A toy robot carries three AAA cells in its back. This part closes their bay, and a child must not get it open without a tool.

Datum: the bay's centre, on the floor of the recess round the bay; y up, z outward.

- Bay: 49.6 wide, 33.4 high.
- Recess: 1.6 deep, 52.8 wide, from y = -18.3 to 16.9, with an 8.4 mm wide tongue down to -25.5.
- The bay's top wall has two windows, 12.6 wide, at x = ±10. They run up to y = 18.7 behind the body's skin.
- Screw: 2.3 mm, head 4.4 across, at y = -21.5. Round it the body has a pocket 7.2 across and 1.6 deep.
- Cells: up to 10.5 across; axes at y = -11, 0 and 11, z = -5.7.
- In a drop the cells strike outward with 145 N.
- It must be easy to grip, and match the white body.
- 100,000 a year.

One screw and two hooks hold the door against the cells. Taking moments about the screw, the hooks carry 145 x 21.5 / 38.9 = 80 N and the screw 65 N.

The door is moulded in white ABS, 1.6 mm thick, to lie flush. Each hook is 12 mm wide and as thick as the door, and reaches 1.2 mm under the skin. Their roots slope to follow the top cell, which would otherwise touch them.

At the screw a 6.8 mm boss goes 1.6 mm below the inner face. That leaves a full 1.6 mm floor under the sunk head. The weak place is where the tongue meets the door: 65 x 3.4 = 221 N mm on a section about 10 mm wide gives some 50 MPa. This is above ABS's slow yield of about 45, so the drop test must decide.

Three ridges 0.4 mm high give a thumb its grip. There are no undercuts, so a plain two-part mould makes it.

The model, in CadQuery:

```python
"""Battery door. Y is the height above the ground, so the brief's datum lies at Y = 163, Z = 0."""

import math
import cadquery as cq

DRAFT = 1.0
SCREW_CLEAR_D = 2.6
WELL_D = 4.8
BAY_Z = 163
BAY_L = 49.6
BAY_H = 33.4
DOOR_T, DOOR_LAP, DOOR_SCREW_Z, DOOR_TAB_X, DOOR_TAB_W = 1.6, 1.4, 141.5, 10, 12
DOOR_BOSS_D = 6.8
DOOR_GRIPS_Z = (148, 150.5, 153)


def post(x, y, d, z0, z1, draft=0):
    """A round post or hole, d across at z0; with draft it narrows toward z1."""
    height = abs(z1 - z0)
    base, axis = cq.Vector(x, y, z0), cq.Vector(0, 0, z1 - z0)
    if not draft:
        return cq.Solid.makeCylinder(d / 2, height, base, axis)
    return cq.Solid.makeCone(d / 2, d / 2 - height * math.tan(math.radians(draft)), height, base, axis)


# Z = 0 is its inner face
top = BAY_Z + BAY_H / 2
bottom = BAY_Z - BAY_H / 2 - DOOR_LAP
foot = DOOR_SCREW_Z - 3.8

tongue = (
    cq.Workplane("XY", origin=(0, foot, 0))
    .box(8, BAY_Z - foot, DOOR_T, centered=(True, False, False))
    .edges("|Z and <Y").fillet(3)
)
door = (
    cq.Workplane("XY", origin=(0, bottom, 0))
    .box(BAY_L + 2 * DOOR_LAP, top - bottom, DOOR_T, centered=(True, False, False))
    .edges("|Z and <Y").fillet(1.5)
    .edges("|Z and >Y").fillet(0.5)
    .union(tongue)
)
door = (
    door.edges("|Z")
    .edges(cq.selectors.BoxSelector((-4.1, bottom - 0.1, -1), (4.1, bottom + 0.1, DOOR_T + 1)))
    .fillet(1)
)

# Two tabs as thick as the door hook under the bay's lip; their roots follow the top cell
tab = [(top - 4.2, 0), (top - 2, -DOOR_T), (top + DOOR_LAP - 0.6, -DOOR_T), (top + DOOR_LAP, 0.6 - DOOR_T), (top + DOOR_LAP, 0)]
for x in (DOOR_TAB_X, -DOOR_TAB_X):
    door = door.union(
        cq.Workplane("YZ", origin=(x - DOOR_TAB_W / 2, 0, 0)).polyline(tab).close().extrude(DOOR_TAB_W)
    )

# The screw's head is sunk in a boss
door = (
    door.union(cq.Workplane(obj=post(0, DOOR_SCREW_Z, DOOR_BOSS_D, 0, -DOOR_T, 3)))
    .cut(cq.Workplane(obj=post(0, DOOR_SCREW_Z, SCREW_CLEAR_D, -3, 1)))
    .cut(cq.Workplane(obj=post(0, DOOR_SCREW_Z, WELL_D, 0, DOOR_T + 1, -DRAFT)))
)

grips = (
    cq.Workplane("XY", origin=(0, 0, DOOR_T))
    .pushPoints([(0, z) for z in DOOR_GRIPS_Z])
    .rect(10, 1)
    .extrude(0.4, taper=20)
)

result = door.union(grips)
```
